The doors of a cleanroom cabinet swing right round to 180° and land on rubber buffers beside their hinges. This part holds one buffer on the outside of the cabinet.

- Buffer 30 mm in diameter and 15 mm thick, with an M8 x 16 stud
- Its axis lies 28 mm out from the cabinet's side, level with the hinge's middle; its seat lies 1 mm behind the cabinet's front face and looks forward
- The side is 1.5 mm sheet. Inside it, a solid block 80 mm high, centred on the hinge, reaches from 1.5 to 21.5 mm behind the front face
- The hinge pin is 43 mm from the buffer's axis and 955 mm from the door's free edge. Someone who leans on that edge with 100 N loads each of the two buffers with 100 x 955 / 43 / 2 = 1,110 N
- People work beside the cabinet on this side
- 480 a year

1,110 N on a 28 mm arm is a lot for a small bracket, and it decides the thickness. I fold an angle from 4 mm 304 sheet, laser-cut, and weld it to the cabinet's side.

The angle is 80 mm high, as high as the block inside. Its section is 80 × 4² / 6 = 213 mm³, so the stress at the side is at most 1,110 × 28 / 213 = 146 MPa, below the 210 MPa at which 304 yields. In 3 mm it would be 259 MPa, and the bracket would start to yield.

The foot runs back 25 mm. The block backs all but its last 4.5 mm, and takes the pressure when the load tips the foot backward. On bare 1.5 mm sheet the same load would dent the side.

The other leg stands out 50 mm, which carries the whole buffer, and has a 9 mm hole for the stud. Its two outer corners are rounded to 15 mm, because people pass close by.

The model, in build123d:

```python
"""Buffer bracket, drawn lying on its foot: z points out from the cabinet's side, y to the rear, and x runs along the height.
The foot is welded to the side, over the block, on z = 0; the buffer sits on y = 0, 1 mm behind the front face."""

from build123d import *

SHEET = 1.5
CLEAR = {3: 3.4, 4: 4.5, 5: 5.5, 6: 6.6, 8: 9}
ANCHOR_T = 4
ANCHOR_REACH = 50
ANCHOR_FOOT = 25
BUFFER_D = 30
BUFFER_OUT = 28
HINGE_PAD = (25, 80)
UP = (0, 0, 1)
RIGHT = (1, 0, 0)
REAR = (0, 1, 0)
FRONT = (0, -1, 0)


def outline(*corners):
    """A polygon; a corner (u, v, r) is rounded, or chamfered where r is negative."""
    with BuildSketch(mode=Mode.PRIVATE) as shape:
        points = [corner[:2] for corner in corners]
        turn = sum(a[0] * b[1] - b[0] * a[1] for a, b in zip(points, points[1:] + points[:1]))
        Polygon(*(points if turn > 0 else points[::-1]), align=None)
        for corner in corners:
            if len(corner) == 3:
                (fillet if corner[2] > 0 else chamfer)(shape.vertices().sort_by_distance(corner[:2])[0], abs(corner[2]))
    return shape.sketch


def folded(*points, t=SHEET):
    """The section of a sheet with square bends. One face runs through the points, and the metal lies on its left."""
    points = [Vector(p) for p in points]
    lefts = [Vector(UP).cross(b - a).normalized() for a, b in zip(points, points[1:])]
    near, far = [(points[0],)], [(points[0] + lefts[0] * t,)]
    for point, before, after in zip(points[1:], lefts, lefts[1:]):
        outside = before.cross(after).Z > 0
        near.append((point, 2 * t if outside else t))
        far.append((point + (before + after) * t, t if outside else 2 * t))
    near.append((points[-1],))
    far.append((points[-1] + lefts[-1] * t,))
    return outline(*[(p.X, p.Y, *radius) for p, *radius in near + far[::-1]])


def at(point, axis=UP, x=None):
    """A place whose z points along the axis."""
    return Location(Plane(point, x or (REAR if axis[0] else RIGHT), axis))


with BuildPart() as bracket:
    extrude(Plane.YZ * folded((0, ANCHOR_REACH), (0, 0), (ANCHOR_FOOT, 0), t=ANCHOR_T), amount=HINGE_PAD[1] / 2, both=True)
    fillet(bracket.edges().filter_by(Axis.Y).group_by(Axis.Z)[-1], BUFFER_D / 2)
    with Locations(at((0, 0, BUFFER_OUT), FRONT)):
        Hole(CLEAR[8] / 2)

result = bracket.part
```
